Insulate the side wall of a vacuum oven's chamber, which runs at 200 °C. One design must serve left and right, and come off sideways when a heater is changed. Quantity: 800 a year.

Datum: the wall's outer face, at mid-height, where the rear insulation ends; x forward, y up, z outward.

What stands on the wall, along its length:
- heat plate, y ±118, 2 high
- heater, brace and studs, within y ±50, 25 high
- two ridges at y ±60, 31.5 wide, 35 high
- studs with 24 mm washers at y ±100, 16 high
- a hoop from x 272.5 forward, 35 high, with a weld bead along the rear of its foot; leave 5 by 5 for it.

Pins of 3 mm for clips: x 142, y ±105.

Roof and floor insulation end at y ±190.5; close their edges. The casing is at z 86; leave 30 for rising air. Keep within x 290, and above the foot bolts at y -192.

At 200 °C and with deep recesses, the mat has to be a rigid board that can be cut: ceramic fibre board, routed from one face. It is 50 mm thick and leaves 36 mm of air to the casing.

The board is 284 long and 381 high, so it covers the edges of the roof and floor insulation and passes over the foot bolts. Everything on the wall runs front to back, so straight grooves through the full length do the job: 120 wide and 25.5 deep for the brace, 32 by 35.5 for each ridge, 26 by 16.5 for the outer studs, and a shallow one of 2 for the plate. The ridges leave 14.5 mm of board, its thinnest place over the heated plate.

At the front, a step 11.5 long and 35 deep laps over the hoop and closes the joint. A square edge behind this step would land on the hoop's weld bead and hold the mat up to 5 mm off the wall. A rebate 5 wide and 5 deep in the inner face, from x 267.5 to 272.5 over the full height, clears the bead, so the mat lies flat. Two 6 mm holes pass the pins with room for weld scatter. All features are symmetrical about mid-height, so the same mat fits both sides.

The model, in build123d:

```python
"""Side mat. The origin lies on the wall's outer face at mid-height and at the mat's mid-length, which is x 142 from the datum."""

from build123d import *

SKIN = 1
SHEET = 1.5
FRONT = 386
WALL_FACE = FRONT - SKIN  # of the front panel
WALL_X = WALL_FACE - SHEET  # its back
CHAMBER_D = 307
CHAMBER_H = 275
CHAMBER_T = 3
RIM_X = 395
BACK_X = RIM_X - CHAMBER_D
SHELL_Z = CHAMBER_H / 2 + CHAMBER_T
RIB_T = 6
RIB_OFF = 60
STAY_L = 20
HOOP_X, HOOP_H = WALL_X - STAY_L - RIB_T, 35  # the hoop's rear face, from the oven's back, and its height
PLATE_W = 236
PLATE_T = 2
RIDGE_H = 35
RIDGE_W = 32
OUTER_STUDS = (70, 100)
BRACE_STUD_L = 25
PLATE_STUD_L = 16
PLATE_WASHER = (8.4, 24, 2)
MAT_T = 50
MAT_L = 284
MAT_PIN_D = 3
MAT_PIN_OFF = 105
WELD_LAND = 5  # room for the weld bead at the hoop's foot
MAT_X = BACK_X - CHAMBER_T + MAT_L / 2  # the mat's middle, from the oven's back; its rear end butts against the rear insulation
MAT_H, MAT_PIN_HOLE = 2 * (SHELL_Z + MAT_T), MAT_PIN_D + 3
MAT_LAP = MAT_X + MAT_L / 2 - HOOP_X
WALL_GROOVES = [(0, PLATE_W + 4, PLATE_T), (0, 2 * RIB_OFF, BRACE_STUD_L + 0.5),  # along a mat: place, width, depth
                *((s * RIB_OFF, RIDGE_W, RIDGE_H + 0.5) for s in (-1, 1)), *((s * OUTER_STUDS[1], PLATE_WASHER[1] + 2, PLATE_STUD_L + 0.5) for s in (-1, 1))]
ON = (Align.CENTER, Align.CENTER, Align.MIN)
BOTH = (-1, 1)
MAT_PINS = {"wall": [(0, s * MAT_PIN_OFF) for s in BOTH], "back": [(i * MAT_PIN_OFF, s * MAT_PIN_OFF) for i in BOTH for s in BOTH]}
width = MAT_H
grooves = WALL_GROOVES

with BuildPart() as mat:
    Box(MAT_L, width, MAT_T, align=ON)
    for y, wide, deep in grooves:
        with Locations((0, y)):
            Box(MAT_L, wide, deep, align=ON, mode=Mode.SUBTRACT)
    with Locations(((MAT_L - MAT_LAP) / 2, 0)):
        Box(MAT_LAP, width, HOOP_H, align=ON, mode=Mode.SUBTRACT)
    with Locations(((MAT_L - MAT_LAP - WELD_LAND) / 2, 0)):  # the rebate behind the step clears the weld bead
        Box(MAT_LAP + WELD_LAND, width, WELD_LAND, align=ON, mode=Mode.SUBTRACT)
    with Locations(MAT_PINS["wall"]):
        Hole(MAT_PIN_HOLE / 2)

result = mat.part
```
